A tabletop robot face needs a front foot that also reads as its shoulders. Five are needed a year, for indoor use. Heights are from the table, widths from the centreline.
- Two upright walls, each 4 mm thick with inner faces at ±51 mm, meet its back square. Each has a tab 20 mm high and 4 mm long, centred 26 mm up.
- Behind it a base plate lies on the table and joins the walls. It has four 6.6 mm holes for bolts through the table.
- The chin swings backward over it. Within ±31 mm its lower edge comes down to 58 mm.
- The whole product may be 350 mm wide.
- It carries the front of a 1.2 kg robot, and resists tipping sideways. Take 30 N sideways, 197 mm up.
- Pupils should see the mechanism through it.

The foot has to be wide, low in the middle and transparent, and only five are made, so it is laser-cut from 4 mm clear acrylic.

At 305 mm it uses most of the permitted width for footing. The lower edge is straight and stands on the table. The top reaches 53.5 mm at the shoulders and dips to about 45.5 mm at the collar, which leaves some 12 mm under the swinging chin. Large radii, 45 mm at the shoulders and 200 mm at the collar, give the outline its shape and leave it no sharp inner corner.

The sideways push makes 30 × 197 = 5,900 N·mm. Even if the collar section took it all in its own plane, 4 × 45.5² / 6 = 1,380 mm³ gives 4.3 MPa.

The foot's width alone does not stop the robot from tipping under that push. Its weight holds 1.2 × 9.81 × 151.5 = 1,780 N·mm at best, so standing loose it tips at 9 N or less, and the full 350 mm would add only about 1 N. Before anyone may push it, the robot must be bolted to the table with four M6 bolts through its base plate. Even if it pivoted on a wall's outer face, 55 mm out, they would share only 5,900 / 55 = 107 N.

Two slots of 4.2 × 20.2 mm take the walls' tabs with 0.2 mm of play for cement.

The model, in CadQuery:

```python
"""Shoulder plate."""

import cadquery as cq

THICK = 4
PLAY = 0.2  # of a tab in its slot
SHOULDER_HALF = 152.5
SHOULDER_EDGE = [(SHOULDER_HALF, 56, 45), (51, 50.5, 200)]
COLLAR = (0, 44, 200)
UPRIGHT_X = 51  # inner face
SHOULDER_TAB_Z, STAND_TAB = 26, 20
SIDES = (-1, 1)


def pair(x, y):
    return [(s * x, y) for s in SIDES]


def symmetric(half):
    """The corners of a right half, from the bottom up, followed by those of the left half."""
    return half + [(-x, *rest) for x, *rest in half[::-1] if x]


def outline(corners):
    """A figure through corners (x, y), or (x, y, radius) where they are rounded."""
    points = [c[:2] for c in corners]
    figure = cq.Sketch().polygon([*points, points[0]])
    for x, y, *radius in corners:
        if radius:
            corner = cq.selectors.NearestToPointSelector((x, y, 0))
            figure = figure.vertices(corner).fillet(radius[0]).reset()
    return figure


slots = (
    cq.Workplane("XY")
    .pushPoints(pair(UPRIGHT_X + THICK / 2, SHOULDER_TAB_Z))
    .rect(THICK + PLAY, STAND_TAB + PLAY)
    .extrude(THICK)
)

result = (
    cq.Workplane("XY")
    .placeSketch(outline(symmetric([(SHOULDER_HALF, 0, 1), *SHOULDER_EDGE, COLLAR])))
    .extrude(THICK)
    .cut(slots)
)
```
